Three small signal lamps inside a clamp's black plastic housing must be seen from above and from one side, through a cover glued on after the housing is filled with resin. The housing's top is 17 mm above its foot and 17.2 mm wide at the foot, with sides leaning in by 1° and the edge on the lamps' side rounded to 2 mm; a seat 1 mm deep and 12.1 mm wide at its lower end, widening upward by 1° a side, starts 5.5 mm beyond the centreline, crosses the top, follows the rounded edge and runs 7 mm down the side; the light comes through an opening of 7 x 9.6 mm in the top, starting 1 mm beyond the centreline and with its 9.6 mm centred across the seat's width. It is exposed to spatter and knocks, and 1,500 a year are made.

Light has to leave in two directions, so the window is one shell that goes over the edge instead of a flat pane. Light reaches the side only through the window's own thickness, so how well it shows there is to be tested. I mould it in translucent polycarbonate, which takes knocks better than acrylic. It parts at its lower edge and its ends lean 1° for release.

It is 1.1 mm thick in a 1 mm seat, so its rim stands only 0.1 proud and offers hardly an edge to catch. At 12 mm wide it has 0.05 mm of play on each side at the lower end, which the two drafts widen to about 0.3 at the top. Beside the 9.6 mm opening that leaves a strip of about 1.1 mm on either side for the glue, and 4.4 mm at the far end.

On top is a raised triangular facet, 10 mm wide, 5 long and 0.2 high. It stands 0.3 above the housing, so its edges are more likely to catch a knock than the rim.

The part in CadQuery (millimetres):

```python
"""Lamp window."""

import cadquery as cq

DRAFT = 1
HOUSING_L = 17.2
HOUSING_FROM = -22.5
HOUSING_TO = 6.5
HOUSING_H = 17
HOUSING_R = 2
LENS_Y, LENS_W, LENS_FROM, LENS_DROP, LENS_SEAT, LENS_T = -14.3, 12, -5.5, 7, 1, 1.1
PRISM = ((0.5, -19), 10, 5, 0.2)  # the triangular facet on the lamp window: middle of its base, width, length, height


def housing_skin(under=0):
    """The housing's outside, or what lies so far under it, standing on z = 0."""
    return (
        cq.Workplane("XY")
        .center(0, (HOUSING_FROM + HOUSING_TO) / 2)
        .rect(HOUSING_L - 2 * under, HOUSING_TO - HOUSING_FROM - 2 * under)
        .extrude(HOUSING_H - under, taper=DRAFT)
        .faces(">Z")
        .edges(">X")
        .fillet(max(HOUSING_R - under, 0.5))
    )


def lens_zone():
    """Where the lamp window lies on the housing."""
    return (
        cq.Workplane("XY", origin=(0, 0, HOUSING_H - LENS_DROP))
        .center((LENS_FROM + HOUSING_L) / 2, LENS_Y)
        .rect(HOUSING_L - LENS_FROM, LENS_W)
        .extrude(LENS_DROP + 1, taper=DRAFT)
        .cut(housing_skin(LENS_SEAT))
    )


(x, y), width, length, height = PRISM
prism = (
    cq.Workplane("XY", origin=(0, 0, HOUSING_H + LENS_T - LENS_SEAT))
    .polyline([(x - width / 2, y), (x + width / 2, y), (x, y + length)])
    .close()
    .extrude(height, taper=30)
)

window = housing_skin(LENS_SEAT - LENS_T).intersect(lens_zone()).union(prism)

result = window
```
